The two halves of a small vehicle meet at an upright steering pin. On the front half, this part joins the pin's two ears to the frame. Datum: the middle of the pin.

- Ears: 8 mm thick, middles 31 mm above and below the datum, roots 78 mm wide. They end 92 mm ahead of the pin and are welded on there.
- Frame: two rails of 30 mm square tube, 126 mm to each side and 100 mm up, sawn to suit.
- Two upright webs, 8 mm thick, run forward from this part, 32 to 40 mm to each side, from 35 mm below to 110 mm above the datum.
- The body's floor lies 115 mm up.
- Load: 590 N down and 235 N m of pitching at the pin, when the front wheels lose the ground.

Fifty a year, outdoors and in wet greenhouses.

Ears, rails and webs all end on one plane, so a flat plate joins them. It is laser cut from 8 mm S235, tumbled to take off the sharp edges, and coated with the welded frame.

At the plate the moment is 235 − 590 × 0.092 = 181 N m. The ears meet the pin 62 mm apart and take all its pitching, so one pushes and the other pulls with 235 / 0.062 = 3.8 kN; the weight only bends them, by 54 N m in all at their roots. The webs stand right behind the outer parts of the ears' roots and take that force on, so the plate needn't carry it in bending alone.

The lower part is 90 mm wide, which leaves 6 mm beside each ear for a weld. Above, the plate spreads to 292 mm, 5 mm past the rails, and closes their ends. It stops 1 mm below the body's floor, so that the body rests on the rails. Corners are rounded to 4 mm.

The part in CadQuery (millimetres):

```python
"""Front hitch plate."""

import cadquery as cq

PLATE = 8
FLOOR = 350
RAIL = 30
RAIL_Y = 126
HITCH_Z = 235
HITCH_HALF = 45
ROLL_HOUSING = (60, 90)


def make_hitch_plate(front):
    """Closes the rails' ends. Drawn flat: x is across, y is up, and z points to the pin, whose middle lies at (0, 0, 100)."""
    top, wide = FLOOR - HITCH_Z - 1, RAIL_Y + RAIL / 2 + 5
    half = [(HITCH_HALF, -HITCH_HALF), (HITCH_HALF, HITCH_HALF), (wide, top - RAIL - 4), (wide, top)]
    plate = (
        cq.Workplane("XY")
        .polyline(half + [(-y, z) for y, z in reversed(half)])
        .close()
        .extrude(PLATE)
        .edges("|Z")
        .fillet(4)
    )
    if not front:
        plate = plate.faces(">Z").workplane(origin=(0, 0, 0)).hole(ROLL_HOUSING[0] + 2 * 0.15)
    return plate


result = make_hitch_plate(True)
```
